A lid is needed for the encoder end of a servo motor, to keep out dust and water jets and to come off for repairs on the robot. Taking the housing's rear face as datum, the housing offers a 128 mm bore 4 mm deep, a ring recess 132.2 mm across and 1.15 mm deep for a 1.5 mm O-ring, and four M4 threads on a 140 mm circle, 30° either side of vertical; parts on the 78 mm encoder board stand up to 6 mm behind the face, and free room ends 41 mm behind it. It carries no load beyond knocks and the ring's squeeze, and 3,000 a year are wanted.

It is a shallow shell made 3,000 times a year, so I die-cast it in A380 and turn only the seat and spigot.

The drum is 130 mm across and 12 mm deep, with a roof of 2.5 mm. That leaves 9.5 mm inside, over the 6 mm that the board's parts need. The outer edge is rounded 8.5 mm, so a knock meets no sharp corner.

A spigot 3 mm long centres the cover, and the O-ring rides on it during fitting. The recess squeezes the cord by about 23% when the faces meet. The screws lie outside the 138 mm rim's own circle, so I add four ears of 10 mm round them rather than enlarge the whole rim. The rim is 2.5 mm thick and stands outside the drum, which leaves the screw heads clear of the drum's wall.

The part in FreeCAD (millimetres):

```python
"""Rear cover."""

import FreeCAD as App
import Part
from FreeCAD import Vector
from math import acos, cos, degrees, radians, sin, tan

LEAD_IN = 0.5
SLIP = 0.03                     # comes off a spigot or shaft
CLEAR = {3: 3.4, 4: 4.5, 5: 5.5, 6: 6.6}
TIE_CIRCLE = 140
TIE_ANGLES = (60, 120, 240, 300)
COVER_D = 138
COVER_RIM = 2.5
COVER_DRUM = 130
COVER_DEPTH = 12
COVER_ROUND = 8.5
COVER_WALL, COVER_SPIGOT_D, COVER_SPIGOT, COVER_EAR = 2.5, 128, 3, 10
EAR_FILLET = 2


def polar(circle, angles):
    """Places at the given angles on a circle of that diameter."""
    return [Vector(circle / 2 * cos(radians(a)), circle / 2 * sin(radians(a)), 0) for a in angles]


def toward(start, target, distance):
    """The point at that distance from start in the direction of target."""
    return start + (target - start).normalize() * distance


def half_section(corners):
    """Half the section of a round piece, from corners (radius, z) or (radius, z, "chamfer" or "fillet", size)."""
    points = [Vector(corner[0], 0, corner[1]) for corner in corners]
    ends, corner_edges = [], []
    for i, corner in enumerate(corners):
        point, before, after = points[i], points[i - 1], points[(i + 1) % len(points)]
        if len(corner) == 2:
            ends.append((point, point))
            corner_edges.append([])
            continue
        kind, size = corner[2:]
        half = (before - point).getAngle(after - point) / 2
        setback = size / tan(half) if kind == "fillet" else size
        first, last = toward(point, before, setback), toward(point, after, setback)
        if kind == "fillet":
            middle = toward(point, (first + last) * 0.5, size / sin(half) - size)
            corner_edges.append([Part.Arc(first, middle, last).toShape()])
        else:
            corner_edges.append([Part.makeLine(first, last)])
        ends.append((first, last))
    edges = []
    for i, corner_edge in enumerate(corner_edges):
        edges += [Part.makeLine(ends[i - 1][1], ends[i][0]), *corner_edge]
    return Part.Face(Part.Wire(edges))


def revolve(section):
    """The round piece with that half section."""
    return section.revolve(Vector(0, 0, 0), Vector(0, 0, 1), 360)


def rim_outline(inset, z):
    """Outline of the rim with its filleted ears, moved inwards by inset, at height z."""
    rim_r, ear_r, fillet_r = COVER_D / 2 - inset, COVER_EAR / 2 - inset, EAR_FILLET + inset
    # the fillet centres lie at a fixed distance from the centres of the rim and the ear
    reach, span, tie = COVER_D / 2 + EAR_FILLET, COVER_EAR / 2 + EAR_FILLET, TIE_CIRCLE / 2
    turn = degrees(acos((reach ** 2 + tie ** 2 - span ** 2) / (2 * reach * tie)))
    starts = [a - turn for a in TIE_ANGLES]
    stops = [a + turn for a in TIE_ANGLES]
    following = starts[1:] + [starts[0] + 360]

    ears = polar(TIE_CIRCLE, TIE_ANGLES)
    tips = polar(TIE_CIRCLE + 2 * ear_r, TIE_ANGLES)
    fillets_in, fillets_out = polar(2 * reach, starts), polar(2 * reach, stops)
    rim_in, rim_out = polar(2 * rim_r, starts), polar(2 * rim_r, stops)
    rim_middle = polar(2 * rim_r, [(a + b) / 2 for a, b in zip(stops, following)])

    edges = []
    for i, ear in enumerate(ears):
        ear_in = toward(ear, fillets_in[i], ear_r)
        ear_out = toward(ear, fillets_out[i], ear_r)
        middle_in = toward(fillets_in[i], (rim_in[i] + ear_in) * 0.5, fillet_r)
        middle_out = toward(fillets_out[i], (rim_out[i] + ear_out) * 0.5, fillet_r)
        edges += [
            Part.Arc(rim_in[i], middle_in, ear_in).toShape(),
            Part.Arc(ear_in, tips[i], ear_out).toShape(),
            Part.Arc(ear_out, middle_out, rim_out[i]).toShape(),
            Part.Arc(rim_out[i], rim_middle[i], rim_in[(i + 1) % len(ears)]).toShape(),
        ]
    outline = Part.Wire(edges)
    outline.translate(Vector(0, 0, z))
    return outline


COVER_SEAT = [((COVER_SPIGOT_D - 2 * SLIP) / 2, -COVER_SPIGOT, "chamfer", LEAD_IN), ((COVER_SPIGOT_D - 2 * SLIP) / 2, 0)]


def cover_body(seat):
    """The cover with the given corners on its spigot and seat."""
    lean = COVER_DEPTH * tan(radians(3))
    inside, base = COVER_DRUM / 2 - COVER_WALL - 1, seat[-1][1]
    rim = Part.makeLoft([rim_outline(0, base), rim_outline((COVER_RIM - base) * tan(radians(3)), COVER_RIM)], True, True)
    drum = revolve(half_section([(0, seat[0][1]), *seat, (COVER_DRUM / 2 + 1, base), (COVER_DRUM / 2 + 1, COVER_RIM), (COVER_DRUM / 2, COVER_RIM, "fillet", 0.8),
                                 (COVER_DRUM / 2 - lean, COVER_DEPTH, "fillet", COVER_ROUND), (0, COVER_DEPTH)]))
    hollow = revolve(half_section([(0, seat[0][1]), (inside + lean / 2, seat[0][1]), (inside - lean / 2, COVER_DEPTH - COVER_WALL, "fillet", COVER_ROUND - COVER_WALL - 1),
                                   (0, COVER_DEPTH - COVER_WALL)]))
    return rim.fuse(drum).removeSplitter().cut(hollow)


cover = cover_body(COVER_SEAT)
holes = [Part.makeCylinder(CLEAR[4] / 2, COVER_RIM + 2, place - Vector(0, 0, 1)) for place in polar(TIE_CIRCLE, TIE_ANGLES)]
cover = cover.cut(holes).removeSplitter()

result = cover
Part.show(result)
```
